A ring that stops a pressurised tube from leaving a chemical valve's port.
- Datum: back face of the sealing ring ahead, x = 0, positive toward the nut. That face has a 45° countersink, 15.2 mm across at the face and 12.8 mm at its bottom.
- Nut: flat shoulder at x = 2.7 with a 13.0 mm hole; bore around the ring 18.2 mm. It advances 1 mm when tightened, which drives the sealing ring into a cone in the port that narrows at 20° a side.
- Tube: PFA, 12.7 mm, pushed in by hand. Its groove is 0.5 mm deep and lies from x = -2 to 0 with the tube fully home.
- Pull on the tube: 109 N, from 8.6 bar on its full section, at up to 21 °C; it falls to 28 N, from 2.2 bar, at 148 °C.
- Acid fumes, and fluid in the tube at up to 148 °C.
- Two per valve, 4,000 a year.

A smooth ring could only hold by friction, and PFA has little, so the bore is shaped as a barb that uses the tube's groove. It narrows from 12.8 mm at x = 1 to 12.1 mm at the front edge. The tube stretches that edge by 0.3 mm a side as it goes in, and the edge then snaps into the groove 0.6 mm ahead of the datum. The nut's 1 mm of travel brings the whole taper over the groove, so the edge springs in to its full depth. A taper along the whole bore would still ride on the full tube behind the groove, which would hold the edge 0.13 mm out.

The barb has to hold by its own depth. The nut can't drive the nose further into the countersink, as the ring's flat front already lies on the sealing ring at x = 0. The port's cone closes the sealing ring by 0.36 mm a side over the 1 mm, but the countersink lies just behind the cone's mouth and may close less, so the barb doesn't count on it. A barb of 0.15 mm a side would give the groove only 5.9 mm² to bear on, or 18 MPa under 109 N, and PFA yields at about 14. At 0.3 mm a side it is 11.7 mm² and 9.3 MPa. A deeper barb would bear on more, but would be harder to push the tube through by hand. Even after 1 mm of travel the barb is still within the groove's 2 mm.

The nose has a 45° bevel that stands 0.3 mm a side clear of the countersink. That leaves the edge room to stretch over the tube while the nut is finger-tight.

The body is 2.7 mm long and 17 mm across, with a flat back for the nut's shoulder.

PFA stands the fumes and the heat, being good for 260 °C. At 4,000 a year it is moulded, parted at the back face, which keeps the parting line off the nose.

The model, in build123d:

```python
"""Back ferrule. Its bore is a barb; the pull-up seats it in the tube's groove, which holds the tube against the pressure.

It lies along z: the brief's x = 0 is at z = 34, and +z points toward the nut.
"""

from build123d import *

FERRULE_D, FERRULE_BORE, FERRULE_X, SHOULDER_X = 17, 12.8, 34, 36.7
FERRULE_BARB = 12.1
PULL_UP = 1  # the nut's travel, which brings the barb's whole taper over the groove


def turned(*points, axis=Axis.Z):
    """A round piece from its half section, given as (radius, place along the axis)."""
    with BuildPart() as part:
        with BuildSketch(Plane.XZ):
            Polygon(*(points if axis == Axis.Z else [p[::-1] for p in points]), align=None)
        revolve(axis=axis)
    return part.part


r = FERRULE_BORE / 2

# The nose stands 0.3 a side clear of the countersink, so that it can stretch over the tube
result = turned((FERRULE_BARB / 2, FERRULE_X - 0.6), (r + 0.3, FERRULE_X - 0.6), (r + 0.9, FERRULE_X), (FERRULE_D / 2, FERRULE_X),
              (FERRULE_D / 2, SHOULDER_X), (r, SHOULDER_X), (r, FERRULE_X + PULL_UP))
```
